Under a flux hopper sits a sliding gate, and the hopper's mouth needs a floor that the gate can close against. The datum is the centre of the outlet; front is the way the gate is pulled.

- The hopper's steel walls end in a mouth 42 long and 38 wide, centred on the datum.
- A steel neck, 42 outside and 22 inside at the top, hangs below.
- The gate slides underneath. An M4 screw stands up from it, 54 to the front when open and 31 when shut.
- A 9 mm washer under a light spring rides on that screw, above the floor, and draws the gate up.
- These two positions are the gate's end stops.
- 200 a year. Abrasive flux.

This is a flat piece with two openings, so it is cut by laser from 3 mm mild steel, which welds to both the hopper and the neck. It is tumbled to take off the burr that would catch the gate.

The body is 42 wide, 2 more than the mouth on each side, so the side walls stand fully on it. The round hole is 22, the same as the neck, so there is no step between the two.

A tongue 16 wide runs 60 to the front and carries the gate's screw in a slot 4.5 wide and 27.2 long. The 4 mm screw can travel 23 in it, so the slot's ends are the stops and no other part is needed. Beside the slot, 5.75 of steel remains on each side for the spring's washer to slide on.

CAD program (OpenSCAD, mm):

```openscad
// Outlet plate.

$fn = 96;

CLEAR_4 = 4.5;

OUTLET_D = 22;
GATE_TRAVEL = 23;
GATE_STUD = 54;
OUTLET_T = 3;

eps = 0.01;

// A rectangle from x0 to x1, centred on y = 0, with corners of radius r.
module rounded(x0, x1, width, r) {
    offset(r = r) offset(delta = -r)
        translate([x0, -width / 2]) square([x1 - x0, width]);
}

module slot(length, width) {
    hull()
        for (side = [-1, 1])
            translate([side * (length - width) / 2, 0]) circle(d = width);
}

module outline() {
    // Inner corners between the plate and its tongue
    offset(r = -3) offset(delta = 3) {
        rounded(-23, 21, 42, 1.5);
        rounded(-GATE_STUD - 6, 0, 16, 6);
    }
}

difference() {
    linear_extrude(OUTLET_T) outline();
    translate([0, 0, -eps]) linear_extrude(OUTLET_T + 2 * eps) {
        circle(d = OUTLET_D);
        translate([GATE_TRAVEL / 2 - GATE_STUD, 0])
            slot(GATE_TRAVEL + 4.2, CLEAR_4);
    }
}
```
